Please design the last planet carrier of a reducer, which drives a worm shaft at 4 rpm with 625 N·m, and 790 at the most. Datum z = 0 is the worm side of its ball bearing; positive toward the motor.

The bearing is 40 × 62 × 12 and must locate the carrier both ways. The worm's spline has 30 teeth, module 1 at 20°, 31.8 over the tips and 27.5 at the roots. It is full from z = −10 to 4.5 and ends at 6. The bore round the shaft is 49 up to z = −11, and at least 58 from there to the bearing. The bearing's housing continues as a bore of 62 to z = 25, with a circlip at z = 12 to 14 that leaves 50 mm free.

Four planets, 25.6 across and 33 wide, run on a radius of 24 on 10 mm m6 pins 50 long. A sun of 26.2 enters from the motor's side. The ring gear is 69.9 over its tooth tips, and the next stage begins at z = 69.6. It runs in grease. We build 5,000 a year.

Each planet loads its pin with 790 / (4 × 0.024) = 8.2 kN. A pin held at one end would bend and tilt its planet, so I make a cage with a cheek at each end. Cage and splined hub are one 42CrMo4 forging, which leaves the spline as the only joint between cage and worm.

The hub's journal is 40.016, with a shoulder of 44 behind the bearing, small enough to pass the circlip, and a groove for a shaft circlip in front. A disc of 60.6 turns inside the 62 bore and widens to a cage of 68, clear of the ring's teeth.

Four windows, 30 wide and 33.4 long with 3.2 mm corners, let the planets in from the side. The pins then go in from the rear through holes reamed to 9.98, which grip them. They sit about 10 mm deep in front and 6 mm behind. The rear cheek is open to 33 mm, so the broach for the spline, and later the sun, can pass.

The part in build123d (millimetres):

```python
"""Output carrier. z runs toward the motor from the middle of the drive; the brief's z = 0 is z = 166 here."""

import math
from build123d import *

NOSE_Y = 168
SHAFT_BEARING = (40, 62, 12)  # 61908
JOURNAL_PRESS = 0.016
MODULE = 4
HELIX = 3.5
TEETH = 65
WHEEL_R = MODULE * TEETH / 2 / math.cos(math.radians(HELIX))
WHEEL_FACE = 36
WHEEL_LEAD = 2 * math.pi * WHEEL_R / math.tan(math.radians(HELIX))
GAP_TURN = 360 * WHEEL_FACE / 2 / WHEEL_LEAD  # degrees that the worm wheel's teeth twist over half its width
SPLINE_Y = 152
SPLINE = dict(module=1, teeth=30, tip=15.9, root=13.75)
SUN_FORM, PLANET_FORM = dict(module=1, pressure=25, shift=0.2), dict(module=1, pressure=25, shift=-0.2)
RING = dict(PLANET_FORM, teeth=72, tip=37.05, root=34.95)  # the hollow of the ring
TOOTH_PLAY, BORE_CHAMFER = 0.05, 0.4  # the play comes off each gear's tooth


def stage(sun, count, face, disc, pin, cheek=0):
    """A planetary stage: its sun's teeth, its planets' number and width, its carrier's disc, its pins, and the second cheek of a cage."""
    planet = (RING["teeth"] - sun) // 2
    return dict(sun=dict(SUN_FORM, teeth=sun, tip=sun / 2 + 1.1), planet=dict(PLANET_FORM, teeth=planet), orbit=(sun + planet) / 2, ratio=1 + RING["teeth"] / sun,
                count=count, face=face, disc=disc, pin=pin, cheek=cheek)


SLOW = stage(24, 4, 33, 3, (10, 50), 7)
WINDOW_SIDE, WINDOW_CORNER, WINDOW_FLOOR = 2.2, 3.2, 6  # beside a planet's tips, and from the axis
MOTOR_BOSS = 20
GEAR_PILOT = 3
CARRIER_R = RING["root"] - 0.15
END_PLAY = 0.2
PIN_PRESS = 0.02  # reamed so much under size; an m6 dowel adds 0.01


def stage_length(size):
    return size["disc"] + END_PLAY + size["face"] + (END_PLAY + size["cheek"] if size["cheek"] else 0)


RING_Y = NOSE_Y + MOTOR_BOSS
SHAFT_BEARING_Y, SHAFT_DISC_Y = NOSE_Y - 2, NOSE_Y + 14
SLOW_Y = RING_Y + GEAR_PILOT + 1  # the output carrier's full disc begins here
DRILL_POINT = 0.3  # its length over its diameter
DOWN = (Align.CENTER, Align.CENTER, Align.MAX)


def polar(r, degrees):
    return r * math.cos(math.radians(degrees)), r * math.sin(math.radians(degrees))


def circle_of(r, count, start=0):
    return [polar(r, start + 360 * k / count) for k in range(count)]


def outline(*corners):
    """A closed sketch through corners (u, v) or (u, v, fillet radius)."""
    points = [c[:2] for c in corners]
    turn = sum(a[0] * b[1] - b[0] * a[1] for a, b in zip(points, points[1:] + points[:1]))
    with BuildSketch(mode=Mode.PRIVATE) as sketch:
        Polygon(*(points if turn > 0 else points[::-1]), align=None)
        for c in corners:
            if len(c) > 2:
                fillet(sketch.vertices().sort_by_distance((c[0], c[1], 0))[0], c[2])
    return sketch.sketch


def section(corners):
    """The half section (r, z) of a round piece, ready to revolve about z."""
    return Plane.XZ * outline(*corners)


def half_tooth(r, module, teeth, shift=0, play=0, pressure=20, helix=0, **_):
    """Half the angle that an involute tooth takes at radius r, in degrees."""
    normal, lean = math.tan(math.radians(pressure)), math.cos(math.radians(helix))
    pitch, across = module * teeth / 2 / lean, math.atan(normal / lean)
    here = math.acos(min(1, pitch * math.cos(across) / r))
    return math.degrees((math.pi / 2 + 2 * shift * normal) / teeth - play / 2 / pitch + math.tan(across) - across - math.tan(here) + here)


def gear_radii(module, teeth, shift=0, tip=None, root=None, pressure=20, **_):
    """Root, start of the involute, and tip."""
    pitch = module * teeth / 2
    root = root or pitch + module * (shift - 1.25)
    return root, max(root, pitch * math.cos(math.radians(pressure))), tip or pitch + module * (shift + 1)


def gear_outline(gear, play, turn=0):
    """A spur gear with a tooth on +x; a negative play gives the hollow that takes it."""
    root, low, tip = gear_radii(**gear)
    flank = [(r, half_tooth(r, play=play, **gear)) for r in (low, (2 * low + tip) / 3, tip)]
    step = 360 / gear["teeth"]
    with BuildSketch(mode=Mode.PRIVATE) as sketch:
        with BuildLine():
            for k in range(gear["teeth"]):
                at = turn + k * step
                for side in (-1, 1):
                    ThreePointArc(*[polar(r, at + side * a) for r, a in flank])
                    if low > root:
                        Line(polar(root, at + side * flank[0][1]), polar(low, at + side * flank[0][1]))
                ThreePointArc(*[polar(tip, at + side * flank[2][1]) for side in (-1, 0, 1)])
                ThreePointArc(polar(root, at + flank[0][1]), polar(root, at + step / 2), polar(root, at + step - flank[0][1]))
        make_face()
    return sketch.sketch


WORM_PHASE = 90 + 180 + TEETH * GAP_TURN  # degrees from the worm's own x to where it stands in mesh with its wheel; the spline follows it
SHAFT_CLIP = (37.5, 1.85)  # groove for DIN 471 40 x 1.75
SHAFT_SEAT_R = SHAFT_BEARING[1] / 2


def pins(size):
    return circle_of(size["orbit"], size["count"])


def window(size):
    """A planet's way into a cage, (across, along the axis) about the planet's middle."""
    with BuildSketch(mode=Mode.PRIVATE) as opening:
        RectangleRounded(2 * (gear_radii(**size["planet"])[2] + WINDOW_SIDE), size["face"] + 2 * END_PLAY, WINDOW_CORNER)
    return opening.sketch


def planet_middle(size):
    return size["disc"] + END_PLAY + size["face"] / 2


def carrier_cuts(size, start, through):
    """What a carrier whose disc begins at z = start loses: its windows, if it is a cage, and the seats of its pins, down to z = through."""
    end, d = start + (stage_length(size) if size["cheek"] else size["disc"]), size["pin"][0]
    with BuildPart(mode=Mode.PRIVATE) as cuts:
        for k in range(size["count"] if size["cheek"] else 0):
            extrude(Rot(0, 0, 360 * k / size["count"]) * Pos(WINDOW_FLOOR, 0, start + planet_middle(size)) * Plane.YZ.location * window(size), CARRIER_R)
        with Locations(*[(u, v, end) for u, v in pins(size)]):
            Cylinder((d - PIN_PRESS) / 2, end - through, align=DOWN)
            Cone(d / 2 - 0.1, d / 2 + BORE_CHAMFER, BORE_CHAMFER + 0.1, align=DOWN)
        with Locations(*[(u, v, through) for u, v in pins(size)]):
            Cone(0, d / 2 - 0.15, DRILL_POINT * (d - 0.3), align=DOWN)
    return cuts.part


SHAFT_R, SHAFT_SHOULDER_R, SHAFT_DISC_R, CAGE_R = (SHAFT_BEARING[0] + JOURNAL_PRESS) / 2, 22, SHAFT_SEAT_R - 0.7, CARRIER_R - 0.8
SLOW_END, SHAFT_SHOULDER_Y = SLOW_Y + stage_length(SLOW), SHAFT_BEARING_Y + SHAFT_BEARING[2]
SHAFT_GROOVE = [(SHAFT_R, SHAFT_BEARING_Y - SHAFT_CLIP[1]), (SHAFT_CLIP[0] / 2, SHAFT_BEARING_Y - SHAFT_CLIP[1]), (SHAFT_CLIP[0] / 2, SHAFT_BEARING_Y), (SHAFT_R, SHAFT_BEARING_Y)]
SHAFT_SECTION = [(SHAFT_R - 1, SPLINE_Y), (SHAFT_R - 0.2, SPLINE_Y + 2), (SHAFT_R - 0.2, SHAFT_BEARING_Y - 7), (SHAFT_R, SHAFT_BEARING_Y - 6), *SHAFT_GROOVE, (SHAFT_R, SHAFT_SHOULDER_Y), (SHAFT_SHOULDER_R, SHAFT_SHOULDER_Y),
                 (SHAFT_SHOULDER_R, SHAFT_DISC_Y, 1.5), (SHAFT_DISC_R, SHAFT_DISC_Y), (SHAFT_DISC_R, SLOW_Y), (CAGE_R, SLOW_Y), (CAGE_R, SLOW_END - 0.5), (CAGE_R - 0.5, SLOW_END)]
SPLINE_HOLLOW = dict(SPLINE, tip=SPLINE["tip"] + 0.25, root=SPLINE["root"] + 0.25)
SLOW_MOUTH_R = SPLINE_HOLLOW["tip"] + 0.35  # the broach and the sun pass the rear cheek
SHAFT_BORE = [(SLOW_MOUTH_R, SLOW_END), (SLOW_MOUTH_R, SLOW_Y + SLOW["disc"]), (SPLINE_HOLLOW["root"], SLOW_Y + SLOW["disc"]), (SPLINE_HOLLOW["root"], SPLINE_Y + 2.5), (SLOW_MOUTH_R, SPLINE_Y)]

with BuildPart() as carrier:
    revolve(section(SHAFT_SECTION + SHAFT_BORE), Axis.Z)
    extrude(Pos(0, 0, SPLINE_Y) * gear_outline(dict(SPLINE_HOLLOW, root=SPLINE_HOLLOW["root"] - 0.1), -TOOTH_PLAY / 2, -WORM_PHASE), SLOW_END - SPLINE_Y, mode=Mode.SUBTRACT)
    add(carrier_cuts(SLOW, SLOW_Y, SHAFT_DISC_Y - 0.5), mode=Mode.SUBTRACT)

result = carrier.part
```
